Housing for a 950 W thruster motor, filled with oil at 0.5 bar above the sea; 36 a year. Datum: front face, z toward the propeller.

- Stator, glued in: 85 × 60, z −30 to −90; its windings, 79 across, reach 6 further each way. The rotor runs inside it with a gap of 0.6.
- Front bearing: 32 × 9, z −18 to −9; it takes the propeller's pull in reverse, up to 300 N.
- Shaft seal: 26 × 7, ending near z 22. The propeller's collar turns at z 32.
- Duct: central hole 44.4, 10 thick, on the front face; four M5 on a 72 circle at 45°.
- Rear cap, z −125: O-ring spigot for an 85 bore, 18 long; four M4 on a 94.5 circle at 45°. Their screws also earth the housing, as the motor runs on 300 V.
- Clamp: 104 bore, 20 wide, round z −95.

Torque is 6 N m, 15 at peak.

The rotor's gap of 0.6 mm rules the making. Stator seat, bearing seat and outside are turned in one chucking, so they share an axis; the snout follows. The metal is 6061-T6, which carries the stator's heat to the sea, hard-anodised against salt and the clamp. That coat insulates, so the cap's four M4 threads are masked and stay bare: the housing is earthed through their screws.

The front wall is 18 thick. It holds the bearing against a shoulder in front, which takes the pull in reverse, and the duct's M5 holes end inside it, so no oil can leak along their screws.

Outside, 104 mm leaves 9.5 mm round the stator. The cap's M4 threads need that: about 2.7 mm of metal remains on either side of each.

A 44 mm snout, 22 long, centres the duct and holds the seal in a pocket at its tip, 10 mm short of the turning collar. The stator's seat runs on to the rear face and serves as the cap's sealing bore, with a 1 mm chamfer for the O-ring.

CAD program (CadQuery, mm):

```python
"""Thruster housing."""

import cadquery as cq

PITCH = {3: 0.5, 4: 0.7, 5: 0.8, 6: 1, 8: 1.25, 10: 1.5, 12: 1.75, 16: 2}
BEARING_PRESS = 0.01
HOUSING_D, HOUSING_L, HOUSING_WALL, SNOUT_D, SNOUT_L = 104, 125, 18, 44, 22
STATOR_D = 85
STATOR_Z = -30
THRUST_BEARING = (15, 32, 9)
CAP_PCD = 94.5
DUCT_PCD = 72


def half_section(*points):
    """The section to revolve about z, through (radius, z) or (radius, z, chamfer)."""
    corners = []
    for before, point, after in zip(points[-1:] + points[:-1], points, points[1:] + points[:1]):
        here = cq.Vector(*point[:2])
        if len(point) > 2:
            corners += [here + (cq.Vector(*to[:2]) - here).normalized() * point[2] for to in (before, after)]
        else:
            corners.append(here)
    return cq.Workplane("XZ").polyline(corners).close()


def tapped(d, depth, pitch=None, drill=None):
    """The cutter of a blind thread, drilled three pitches deeper, or as deep as drill."""
    pitch = pitch or PITCH[d]
    drill_d = round(d - pitch + 0.01, 1)
    drill = drill or depth + 3 * pitch
    return half_section((0, 0), (d / 2, 0), (d / 2, -depth), (drill_d / 2, -depth), (drill_d / 2, -drill),
                        (0, -drill - 0.3 * drill_d)).revolve(360, (0, 0, 0), (0, 1, 0)).val()


r, seat, bearing, width = HOUSING_D / 2, STATOR_D / 2 + 0.025, THRUST_BEARING[1] - BEARING_PRESS, THRUST_BEARING[2]
duct_thread = tapped(5, 12, drill=14.5)
cap_thread = tapped(4, 10)

result = (
    half_section((r, -HOUSING_L, 0.5), (r, 0, 2), (SNOUT_D / 2, 0), (SNOUT_D / 2, SNOUT_L, 1), (13, SNOUT_L, 0.5), (13, SNOUT_L - 7.5),
                 (12, SNOUT_L - 7.5), (12, width - HOUSING_WALL), (bearing / 2, width - HOUSING_WALL), (bearing / 2, -HOUSING_WALL, 0.5),
                 (seat - 2, -HOUSING_WALL), (seat - 2, STATOR_Z), (seat, STATOR_Z), (seat, -HOUSING_L, 1))
    .revolve(360, (0, 0, 0), (0, 1, 0))
    .copyWorkplane(cq.Workplane("XY"))
    .polarArray(DUCT_PCD / 2, 45, 360, 4)
    .cutEach(lambda place: duct_thread.moved(place), True)
    .faces("<Z").workplane(centerOption="ProjectedOrigin", origin=(0, 0, 0))
    .polarArray(CAP_PCD / 2, 45, 360, 4)
    .cutEach(lambda place: cap_thread.moved(place), True)
)
```
